The rotor shaft of a robot joint turns at 3,000 rpm round a 25.6 mm output tube. From its gear end:

- 0 mm: the gear's cam, with a recess of 39 mm, 2 mm deep, and four M3 screws on a 34 mm circle. It must run true within 0.02 mm in all.
- 3.1–7.1 mm: a 40 mm seal, whose lip runs at 4.2–4.5 mm.
- 8.1–15.1 and 37.7–44.7 mm: bearings of 40 × 52 × 7 mm.
- 18.2–37.2 mm: bonded rotor, bore 51 mm.
- 44.7–47.4 mm: a loose spacer, bore 40.2 mm, through which the brake rests on the rear bearing's inner ring.
- 47.4–53 mm: friction brake stack, bore 40 mm. Its outer plates must turn with the shaft but slide along it.
- 53 mm on: a 3.5 mm nut that sets the brake, then an encoder ring, bore 38.5 mm.
- 51.8–55.8 mm, inside: a bearing of 32 mm outside diameter. An M2 set screw just behind it, at 58 mm, holds the output tube's own encoder ring. It must be fitted and tightened from outside the shaft, before the shaft's encoder ring goes on and covers the way.

Torque is up to 2.6 N m. 1,500 a year.

Torque is small here; running true and wear decide the part. The seal's lip slides at π × 0.04 × 50 = 6.3 m/s, so the shaft is 42CrMo4, turned, hardened and ground.

The nose and both 40.02 mm journals are ground in one holding, which keeps the nose within 0.004 mm of the bearings' axis. The front journal also serves as the seal's track.

A 55 mm collar sets the rotor's place on its 50.96 mm seat. Low steps of 43.7 mm touch only the bearings' inner rings.

The bore is 30 mm, but 28 mm over the first 11 mm, because the M3 threads need the metal: 1.5 mm is left inside them and 1 mm outside. The output tube keeps 1.2 mm of room there. At the rear the bore widens to 31.98 mm and grips the inner bearing.

Two keyways, 4 mm wide and 1.5 mm deep, run in from the rear end and drive the brake's plates. They cross the M40 × 1 thread for the nut. A 2.2 mm radial hole lets the set screw and its key through.

The part in FreeCAD (millimetres):

```python
"""Large motor shaft. Its gear end, the brief's 0 mm, lies at z = -14; z runs from there to the rear."""

import math
import FreeCAD as App
import Part
from FreeCAD import Vector

PITCH = {2: 0.4, 2.5: 0.45, 3: 0.5, 4: 0.7, 5: 0.8, 6: 1}
SLIP = 0.04  # play of a pilot, taken off the shaft
SNUG = 0.01  # play of the pilots that centre gear, bearings and encoder rings
TIGHT = 0.02  # interference of a dowel or a bearing's ring
BREAK = 0.3  # broken edge
CLAMP_PILOT = 2
SEAL = 4
WEB = 4
SUPPORT_WIDTH = 4
PRELOAD_WASHER, FRICTION_WASHER, PRESSURE_PLATE, BRAKE_SPRING = 1.2, 0.5, 0.8, 1.5
KEYWAY_DEPTH = 1.5
BELL_LIP = 1
BELL_RECESS = 2.1
STAR = 1.5
LOCK_RING = 3.5
STANDOFF = 6
PLATE_WEB = 2
READER_HEIGHT = 1
READER_GAP = 0.5
CODE_DISC, CODE_HUB, CODE_SHIFT = 1.2, 3.9, 0.6  # the output's encoder ring, and how far both rings can be shifted
KEY_HOLE = 2.2
OUTPUT_KEY_TURN = 173

front = -60  # the housing's face at the output
roller = (70, 100, 13)  # crossed roller bearing
hub_shoulder = 2
spline = 10
cup = 21.8
cam, cam_recess, cam_screw, cam_circle = 9, 2, (3, 12), 34
support_d = 32
carrier_wall = 6.9
ball = (40, 52, 7)
shaft_bore = 28
stack = 15
winding = 5.5
rotor_bore = 51
keyway = 4
code_bore = 38.5  # of the motor's encoder ring

# the stations that the joint's parts stack up to along z
roller_0 = front + CLAMP_PILOT
roller_1 = roller_0 + roller[2]
hub_1 = roller_1 + hub_shoulder
spline_0 = hub_1 + cup
spline_1 = spline_0 + spline
cam_1 = spline_1 - 0.8
shaft_0 = cam_1 - cam_recess
web_1 = spline_1 + WEB
carrier_0 = spline_1 + 0.3
front_ball = carrier_0 + SEAL + 1
wall_1 = web_1 + carrier_wall
stack_0 = wall_1 + 1 + winding
rotor_0, rotor_1 = stack_0 - 2, stack_0 + stack + 2
rear_ball = rotor_1 + 0.5
preload = rear_ball + ball[2]
bell_lip = preload + PRELOAD_WASHER + BELL_LIP
bell_1 = bell_lip + BELL_RECESS
spacer_1 = bell_lip + 0.5
star_0 = spacer_1 + PRESSURE_PLATE + FRICTION_WASHER
spring_0 = star_0 + STAR + FRICTION_WASHER + PRESSURE_PLATE
lock_0 = spring_0 + BRAKE_SPRING
thread_0, thread_1 = lock_0 - 1, lock_0 + LOCK_RING + 0.3
plate_0 = bell_1 + STANDOFF
board_0 = plate_0 + PLATE_WEB + STANDOFF
code_1 = board_0 - READER_HEIGHT - READER_GAP
shaft_1 = code_1 - CODE_DISC - CODE_SHIFT
code_hub = code_1 - CODE_DISC - CODE_HUB
output_key = code_hub + 1.6
support_0 = code_hub - CODE_SHIFT - SUPPORT_WIDTH
inner_ring_d = ball[0] + 0.31 * (ball[1] - ball[0])  # what may touch a motor bearing's rings


def broken(corners):
    """A closed outline of (diameter, z) corners; a third number chamfers that corner."""
    points = []
    for k, (d, z, *size) in enumerate(corners):
        for other in (corners[k - 1], corners[(k + 1) % len(corners)]) if size else ():
            share = size[0] / math.hypot((other[0] - d) / 2, other[1] - z)
            points.append((d + (other[0] - d) * share, z + (other[1] - z) * share))
        points += [] if size else [(d, z)]
    return points


def half_section(outside, inside):
    """The half section of a round piece, from its outside and its bore, both listed toward +z."""
    points = [Vector(d / 2, 0, z) for d, z in broken(outside + inside[::-1])]
    return Part.Face(Part.makePolygon(points + points[:1]))


journal, nose, seat, code = ball[0] + TIGHT, ball[0] - 1 - SNUG, rotor_bore - SLIP, code_bore - SNUG
ball_1, collar = front_ball + ball[2], rotor_0 - 1.5
outside = [
    (nose, shaft_0, 0.2), (nose, cam_1 + 0.2),
    (journal, cam_1 + 1.4), (journal, ball_1),
    (inner_ring_d, ball_1), (inner_ring_d, collar),
    (rotor_bore + 4, collar, BREAK), (rotor_bore + 4, rotor_0),
    (seat, rotor_0), (seat, rotor_1, BREAK),
    (inner_ring_d, rotor_1), (inner_ring_d, rear_ball),
    (journal, rear_ball), (journal, thread_0),
    (ball[0], thread_0), (ball[0], thread_1 - 0.75),
    (code, thread_1), (code, shaft_1, 0.2),
]
inside = [
    (shaft_bore, shaft_0, 0.2), (shaft_bore, shaft_0 + 11),
    (support_d - 2, shaft_0 + 11), (support_d - 2, support_0),
    (support_d - TIGHT, support_0), (support_d - TIGHT, shaft_1, BREAK),
]
shaft = half_section(outside, inside).revolve(Vector(0, 0, 0), Vector(0, 0, 1), 360)

# For the wave generator's screws
size, length = cam_screw
thread = length - cam + cam_recess + 1
for k in range(4):
    turn = math.radians(360 * k / 4)
    spot = Vector(cam_circle / 2 * math.cos(turn), cam_circle / 2 * math.sin(turn), shaft_0 - 0.05)
    for d, depth in ((size - PITCH[size], thread + 3 * PITCH[size]), (size, thread)):
        shaft = shaft.cut(Part.makeCylinder(d / 2, depth + 0.05, spot, Vector(0, 0, 1)))

# the way for a key to the output's encoder ring
turn = math.radians(OUTPUT_KEY_TURN)
outward = Vector(math.cos(turn), math.sin(turn), 0)
depth = (code_bore - support_d) / 2 + 0.5
spot = outward * (code_bore / 2 + 0.05) + Vector(0, 0, output_key)
shaft = shaft.cut(Part.makeCylinder(KEY_HOLE / 2, depth + 0.05, spot, outward * -1))

# From the shaft's rear end to the centre of the keyway's round end.
keyway_length = shaft_1 - spacer_1 + 0.2
floor = ball[0] / 2 - KEYWAY_DEPTH
for side in (1, -1):
    y, r = side * floor, keyway / 2
    end, rear = shaft_1 - keyway_length, shaft_1 + 1
    slot = Part.Wire([
        Part.LineSegment(Vector(r, y, end), Vector(r, y, rear)).toShape(),
        Part.LineSegment(Vector(r, y, rear), Vector(-r, y, rear)).toShape(),
        Part.LineSegment(Vector(-r, y, rear), Vector(-r, y, end)).toShape(),
        Part.Arc(Vector(-r, y, end), Vector(0, y, end - r), Vector(r, y, end)).toShape(),
    ])
    shaft = shaft.cut(Part.Face(slot).extrude(Vector(0, side * (KEYWAY_DEPTH + 1), 0)))

result = shaft.removeSplitter()
Part.show(result)
```
